Under a medical arm's wrist, a small motor walks its pinion round this fixed gear to turn a strong magnet that hangs 155 mm below. The pinion has 20 teeth of module 0.8, runs 30 mm from the turning axis and lies 0.5 to 5 mm below the wrist's underside. That underside has a round seat, 26 mm across and 1.2 mm deep, and three M3 screws come down through it on a 34 mm circle. A fixed shaft collar of 22 mm diameter passes through the middle, and the turntable's top is 9.5 mm below. Turning must end at ±170°, where a 3 mm pin standing in the turntable, 17.2 mm from the axis, meets a stop on the gear. At mid-turn that pin stands 60° anticlockwise from the arm's forward direction, seen from above, in line with one of the three screws. Peak torque is 2.2 Nm; two gears are needed a year.

A steel gear would be pulled by the magnet and would disturb its field, so I choose brass. C360 also cuts cleanly and runs well against a small metal pinion without much grease.

The centre distance fixes the teeth: 2 × 30 / 0.8 − 20 = 55. The pitch diameter is 44 mm, so 2.2 Nm puts 100 N on a tooth, about 68 MPa over the pinion's 4.5 mm face. The gear is 5.5 mm thick, which covers that face and leaves 4 mm above the turntable.

A 1 mm boss, 25.96 mm across, centres it in the wrist's seat. The 23 mm bore clears the shaft collar, and three tapped M3 holes take the screws from above.

For the stop, one reamed hole at the same 17.2 mm radius, opposite the turntable's pin at mid-turn, holds a second 3 mm pin. Two such pins touch 10° apart, which gives ±170°. The blank is turned, then hobbed and tumbled.

The part in FreeCAD (millimetres):

```python
"""Sun gear."""

import math
import FreeCAD as App
import Part
from FreeCAD import Vector

YAW_SWING = 170
SUN_PCD = 34
GEAR_MODULE = 0.8
SUN_TEETH = 55
BACKLASH = 0.08
SUN_WIDTH = 5.5
YAW_PIN, YAW_PIN_ANGLE = (3, 8), 60  # one pin in the turntable meets one in the sun gear: they spare the cables
YAW_PIN_R = YAW_PIN[0] / 2 / math.sin(math.radians(180 - YAW_SWING) / 2)
SUN_BORE_R = 11.5
SUN_BOSS_R, SUN_BOSS_HEIGHT = 12.98, 1
DOWEL_FIT = .02  # a dowel's hole is so much under size at its fast end, and over at its loose end


def ring_of(count, pcd, start=0):
    angles = [math.radians(start + 360 * k / count) for k in range(count)]
    return [(pcd / 2 * math.cos(a), pcd / 2 * math.sin(a)) for a in angles]


def chamfer(shape, r, z, size):
    """Chamfer the round edge of radius r at height z."""
    edges = [e for e in shape.Edges if isinstance(e.Curve, Part.Circle)
             and abs(e.Curve.Radius - r) < 1e-4
             and abs(e.BoundBox.ZMin - z) < 1e-3 and abs(e.BoundBox.ZMax - z) < 1e-3]
    return shape.makeChamfer(size, edges)


def holes(d, spots):
    """Holes of one diameter, right through the toothed disc."""
    return [Part.makeCylinder(d / 2, SUN_WIDTH + 2, Vector(x, y, -SUN_WIDTH - 1)) for x, y in spots]


def teeth(count):
    """Involute teeth, 20 degrees, with one tooth on +x."""
    pitch = GEAR_MODULE * count / 2
    base, tip, root = pitch * math.cos(math.radians(20)), pitch + GEAR_MODULE, pitch - 1.25 * GEAR_MODULE

    def involute(r):
        a = math.acos(min(base / r, 1))
        return math.tan(a) - a

    def half(r):
        return (math.pi * GEAR_MODULE / 2 - BACKLASH) / (2 * pitch) + involute(pitch) - involute(r)

    def at(r, a):
        return Vector(r * math.cos(a), r * math.sin(a), 0)

    edges = []
    for k in range(count):
        a, b = 2 * math.pi * k / count, 2 * math.pi * (k + 1) / count
        up, down = [[at(r, a + side * half(r)) for r in (root, pitch, tip)] for side in (-1, 1)]
        edges += [
            Part.Arc(*up).toShape(),
            Part.LineSegment(up[2], down[2]).toShape(),
            Part.Arc(*down[::-1]).toShape(),
            Part.LineSegment(down[0], at(root, b - half(root))).toShape(),
        ]
    return Part.Face(Part.Wire(edges))


part = teeth(SUN_TEETH).extrude(Vector(0, 0, SUN_WIDTH)).translated(Vector(0, 0, -SUN_WIDTH))
part = part.fuse(Part.makeCylinder(SUN_BOSS_R, SUN_BOSS_HEIGHT + 1, Vector(0, 0, -1)))
part = part.cut(Part.makeCylinder(SUN_BORE_R, SUN_WIDTH + SUN_BOSS_HEIGHT + 2, Vector(0, 0, -SUN_WIDTH - 1)))
part = part.removeSplitter()
part = chamfer(part, SUN_BORE_R, -SUN_WIDTH, .4)
part = chamfer(part, SUN_BOSS_R, SUN_BOSS_HEIGHT, .3)

part = part.cut(holes(3, ring_of(3, SUN_PCD, 60))
                + holes(YAW_PIN[0] - DOWEL_FIT, ring_of(1, 2 * YAW_PIN_R, YAW_PIN_ANGLE + 180)))

result = part
Part.show(result)
```
